A thumb lever drives the link bar of a register's damper through this pin, which is fast in the bar and slides in a slot in the lever.

Distances are from the bar's outer surface.
- Bar: 1.5 mm steel with a 3.1 mm hole. Behind it, rivet heads and blade ears come within 4.5 mm of the pin's centre.
- Lever: 1.5 mm thick, lying from 3.5 to 5.0 mm out, with a slot 5.2 mm wide. It is put on over the pin, along the pin's axis, after the pin is fixed.
- The edge of an end plate comes within 3.5 mm of the pin's centre.
- The duct's wall can be as near as 8.3 mm.
- Side load from the lever up to 110 N; sliding travel 4.4 mm.
- Indoor air with some condensation; 300,000 a year.

Since the lever has to drop over it, the pin has no head: it is a plain 5 mm cylinder, 6 mm long, with a 0.8 mm rounded end that finds the slot. It stands 1 mm past the lever, so play cannot let the lever slip off, and stays 2.3 mm short of the nearest duct wall. Its side clears the end plate by 1 mm.

At the bar the pin steps down to a 3 mm tail. The tail is hollow at its end and is rolled over behind the sheet to 4.5 mm across, well inside the free space. The 5 mm shoulder sits on the bar and steadies the pin against tipping. The 110 N acts 4.25 mm up, so the shank bends at 470 / 12.3 = 38 MPa.

Cold heading from C10C wire forms step and bore without cutting, which suits the quantity. Zinc plating protects it.

The part in FreeCAD (millimetres):

```python
"""Drive pin."""

import FreeCAD as App
import Part
from FreeCAD import Vector

BAR_T = 1.5
PIN_D, PIN_TAIL, PIN_L, PIN_R = 5, 3, 6, 0.8
BORE, ROLL_D, ROLL_H, ROLL_R = 0.7, 1.5, 0.2, 0.1  # the hollow tails and their rolled ends, in tail diameters
DRIVE_PIN = (PIN_TAIL, BAR_T, [(PIN_TAIL / 2, 0), (PIN_D / 2, 0), (PIN_D / 2, PIN_L)])


def make_rivet(tail, sheet, outline):
    """A semi-tubular rivet as set; its sheet lies under z = 0, and the hollow tail is rolled over behind it."""
    bore, roll, end, r = BORE * tail / 2, ROLL_D * tail / 2, -sheet - ROLL_H * tail, ROLL_R * tail
    points = [(0, -sheet / 2), (bore, -sheet / 2), (bore, end), (roll, end), (roll, -sheet), (tail / 2, -sheet),
              *outline, (0, outline[-1][1]), (0, -sheet / 2)]
    profile = Part.Face(Part.makePolygon([Vector(x, 0, z) for x, z in points]))
    rivet = profile.revolve(Vector(0, 0, 0), Vector(0, 0, 1), 360)
    bottom = min(rivet.Faces, key=lambda f: f.CenterOfMass.z)
    return rivet.makeFillet(r, bottom.Edges)


pin = make_rivet(*DRIVE_PIN)
top = max(pin.Faces, key=lambda f: f.CenterOfMass.z)
result = pin.makeFillet(PIN_R, top.Edges)
Part.show(result)
```
